Please design the lower vessel of a single-use culture and centrifuge tube. Heights are from its lowest point.

It sits in an adapter with a 79° included cone, a 10 mm tip radius and a 100 mm bore above. It is spun at 3,500 g with 400 ml of culture inside and the tip at 250 mm radius.

At 134.5 mm it meets a shoulder piece of medical polypropylene, Ø99 outside and Ø95 inside. That piece has a spigot reaching down to 130.5 mm, Ø97.2 outside, with a 0.6 mm bevel at its lower outer edge. The two are joined for good and must not leak.

Users read the volume through the wall, every 50 ml from 200 to 600 ml, within 5%. The outside is wiped with 70% ethanol, use is at 4 to 37 °C, and the tube is gamma sterilised. Keep it under 75 g. We need 200,000 a year.

The spin decides this part. The fill weighs up to 13.7 kN, so cone and tip copy the adapter and bed over their whole face. Above them a 2 mm wall carries the liquid alone: 0.94 MPa × 46.8/2 gives 22 MPa, against a yield near 30 at room temperature and less at 37 °C. If the wall creeps, the adapter's bore stops it after 1.2 mm, a stretch of 2.5%. It weighs about 63 g; a 3 mm wall would pass 75.

I injection mould it in clarified medical polypropylene, which welds to the shoulder. It must be a grade stabilised for gamma, since ordinary polypropylene turns brittle after it and could burst in the spin. The gate is at the tip and the cone's cavity is undivided, so no seam crosses the seat. Draft of 0.5° narrows the body from 99 mm to 97.6.

The rebate at the top has two steps. The lower, Ø96.6, overlaps the spigot by 0.3 mm a side, which melts in ultrasonic welding. The upper, Ø97.6, guides the spigot and holds the melt.

The marks are grooves 0.2 mm deep with round bottoms, which notch the stressed wall less than sharp ones. A slide in the mould forms them. With bare lines a user must count up from the lowest, 150 ml, and can easily be 50 or 100 ml out. So the slide also forms figures at the hundreds, 4 mm high and raised 0.2 mm, beside the lines. Their sides run along its pull, so that it comes away freely. Sunk figures would notch the wall, as their upright strokes lie across the hoop stress; raised ones clear the adapter's bore, by 0.4 mm a side at 600 ml and 0.9 mm at 200.

The part in build123d (millimetres):

```python
"""Bottle."""

import math
from build123d import *

BODY_D, BODY_DRAFT = 99, 0.5  # widest at the seam, from which cylinder and bore narrow for their mould
WALL = 2
TIP_R, CONE_ANGLE = 10, 79
CORNER_R = 8
SEAM_Z = 134.5
SPIGOT_H = 4
SPIGOT_T = 1.1
GUIDE_H, GUIDE_PLAY = 2, 0.2  # upper step of the rebate, which guides the spigot and traps the melt
SHEAR = 0.3  # a side, melted off its lower step
TICK_ML = range(150, 651, 50)
TICK_LENGTH, TICK_DEPTH = 8, 0.2
TICK_BOLD, TICK_FINE = 0.9, 0.6  # widths at the hundreds and at the fifties
FIGURE_W, FIGURE_H, FIGURE_T = 2.4, 4, 0.6  # each digit, and its strokes' width
FIGURE_RAISE, FIGURE_GAP = 0.2, 1
# Straight strokes, which need no font, between points numbered in pairs from the digit's foot: 0 1, 2 3, 4 5
FIGURE_STROKES = {"0": "01 45 04 15", "2": "01 02 23 35 45", "3": "01 23 45 15",
                  "4": "24 23 15", "5": "01 13 23 24 45", "6": "01 13 23 04 45"}
HALF_CONE = math.radians(CONE_ANGLE / 2)
SPIGOT_Z = SEAM_Z - SPIGOT_H
SPIGOT_R = BODY_D / 2 - WALL + SPIGOT_T


def slope(angle):
    return math.tan(math.radians(angle))


def cone_z(r, inset):
    """Height at which the cone has radius r, inset under the outer face."""
    return TIP_R - (TIP_R - inset) / math.sin(HALF_CONE) + r / math.tan(HALF_CONE)


def body_r(z, inset):
    """Radius of the drafted cylinder at height z, inset under the outer face."""
    return BODY_D / 2 - inset - (SEAM_Z - z) * slope(BODY_DRAFT)


def knuckle(inset):
    """Radius and height at which cone and cylinder meet."""
    r = body_r(cone_z(0, inset), inset) / (1 - slope(BODY_DRAFT) / math.tan(HALF_CONE))
    return r, cone_z(r, inset)


def level(ml):
    """Height of a fill that stands in the drafted cylinder."""
    r, z = knuckle(WALL)
    above_cone = 1000 * ml - math.pi * r**3 / math.tan(HALF_CONE) / 3
    surface_r = (r**3 + 3 * slope(BODY_DRAFT) * above_cone / math.pi) ** (1 / 3)
    return z + (surface_r - r) / slope(BODY_DRAFT)


def make_form(inset):
    """Tip, cone and cylinder as a solid, inset under the outer face."""
    tip = TIP_R - inset
    tangent = (tip * math.cos(HALF_CONE), TIP_R - tip * math.sin(HALF_CONE))
    with BuildPart() as form:
        with BuildSketch(Plane.XZ) as half:
            with BuildLine():
                RadiusArc((0, inset), tangent, -tip)
                Polyline(tangent, knuckle(inset), (body_r(SEAM_Z, inset), SEAM_Z), (0, SEAM_Z), (0, inset))
            make_face()
            fillet(half.vertices().sort_by_distance(knuckle(inset))[0], CORNER_R - inset)
        revolve(axis=Axis.Z)
    return form.part


guide, shear, guide_z = SPIGOT_R + GUIDE_PLAY, SPIGOT_R - SHEAR, SEAM_Z - GUIDE_H
sweep = math.degrees(TICK_LENGTH / (BODY_D / 2))
step_x, step_z = FIGURE_W - FIGURE_T, (FIGURE_H - FIGURE_T) / 2
with BuildPart() as figures:
    # Raised figures right of the ticks, drawn along the slide's pull, so that no side is undercut
    with BuildSketch(Plane.XZ):
        for ml in [ml for ml in TICK_ML if ml % 100 == 0]:
            for place, digit in enumerate(str(ml)):
                left = TICK_LENGTH / 2 + FIGURE_GAP + place * (FIGURE_W + FIGURE_GAP)
                foot = level(ml) - FIGURE_H / 2
                for start, end in FIGURE_STROKES[digit].split():
                    row, column = divmod(int(start), 2)
                    rows, columns = divmod(int(end) - int(start), 2)
                    with Locations((left + column * step_x, foot + row * step_z)):
                        Rectangle(FIGURE_T + columns * step_x, FIGURE_T + rows * step_z, align=(Align.MIN, Align.MIN))
    extrude(amount=BODY_D)
    add(make_form(-FIGURE_RAISE), mode=Mode.INTERSECT)
with BuildPart() as bottle:
    add(make_form(0))
    add(figures.part)  # before hollowing, which clears their inner ends
    add(make_form(WALL), mode=Mode.SUBTRACT)
    # Rebate, drawn before welding, so that its lower step lies in the shoulder's spigot
    with BuildSketch(Plane.XZ):
        Polygon((0, SPIGOT_Z), (shear, SPIGOT_Z), (shear, guide_z - (guide - shear)), (guide, guide_z),
                (guide, SEAM_Z), (0, SEAM_Z), align=None)
    revolve(axis=Axis.Z, mode=Mode.SUBTRACT)
    # Round-bottomed ticks, which face -y
    with BuildSketch(Plane.XZ.rotated((0, 0, -90 - sweep / 2))):
        for ml in TICK_ML:
            width = TICK_FINE if ml % 100 else TICK_BOLD
            radius = width**2 / (8 * TICK_DEPTH) + TICK_DEPTH / 2
            with Locations((body_r(level(ml), TICK_DEPTH) + radius, level(ml))):
                Circle(radius)
    revolve(axis=Axis.Z, revolution_arc=sweep, mode=Mode.SUBTRACT)

result = bottle.part
```
